Inside a Mars instrument's electronics bay, two side panels of thin laminate stand 69 mm apart. Crossbars between them carry a circuit board near the floor and an equipment deck at the top, two bars for each, and eight bars are needed a year. Board and deck are held by M2 screws, 22.5 mm to either side of the middle. Over the board these also pull down cable clamps, which press with 215 N on a pad 37 mm wide; their screws reach 3.4 mm into the bar. At the lower bars the side panels are screwed on as well, with M2 screws that reach in 4.5 mm. The bars are bonded to walls and floor, so they need flat faces, and they see -100 C.

All four places want flat faces to bond and threads along the top, and the lower two want threads at the ends as well. One part does for all of them, sawn from 6 mm square aluminium bar to 69 mm, with no milling on the outside.

The clamp's 215 N hang on two screws 45 mm apart and bend the bar with 1.4 N m at most, which is 40 MPa in a 6 mm square. The two M2 threads for board or deck go right through, so the bar has no top or bottom to mix up. Each end has an M2 thread 6 mm deep, more than the 4.5 mm that a panel screw uses. The upper bars don't use their end threads, which costs less than keeping a second part.

The part in CadQuery (millimetres):

```python
"""Board rail."""

import cadquery as cq

PITCH = {2: 0.4, 2.5: 0.45, 3: 0.5, 4: 0.7, 5: 0.8, 6: 1.0}  # ISO 261 coarse
RUN_OUT = 3  # pitches of drilled hole under a blind thread
SIDES = (1, -1)
PANEL_T = 1.5
WIDE_HALF = 36
WIDE_IN = 2 * (WIDE_HALF - PANEL_T)
CLEAT, CLEAT_TAP = 6, 6
CLAMP_SCREW_X = 22.5


def tapped_hole(body, face, size, depth):
    """A blind thread with its drilled run-out."""
    return (
        body.faces(face)
        .workplane(origin=(0, 0, 0))
        .hole(size, depth)
        .faces(face)
        .workplane(origin=(0, 0, 0))
        .hole(size - PITCH[size], depth + RUN_OUT * PITCH[size])
    )


length = WIDE_IN
board_screws = True

cleat = cq.Workplane("XY").box(length, CLEAT, CLEAT)
for end in (">X", "<X"):
    cleat = tapped_hole(cleat, end, 2, CLEAT_TAP)
if board_screws:
    cleat = (
        cleat.faces(">Z")
        .workplane(origin=(0, 0, 0))
        .pushPoints([(side * CLAMP_SCREW_X, 0) for side in SIDES])
        .hole(2)  # M2
    )

result = cleat
```
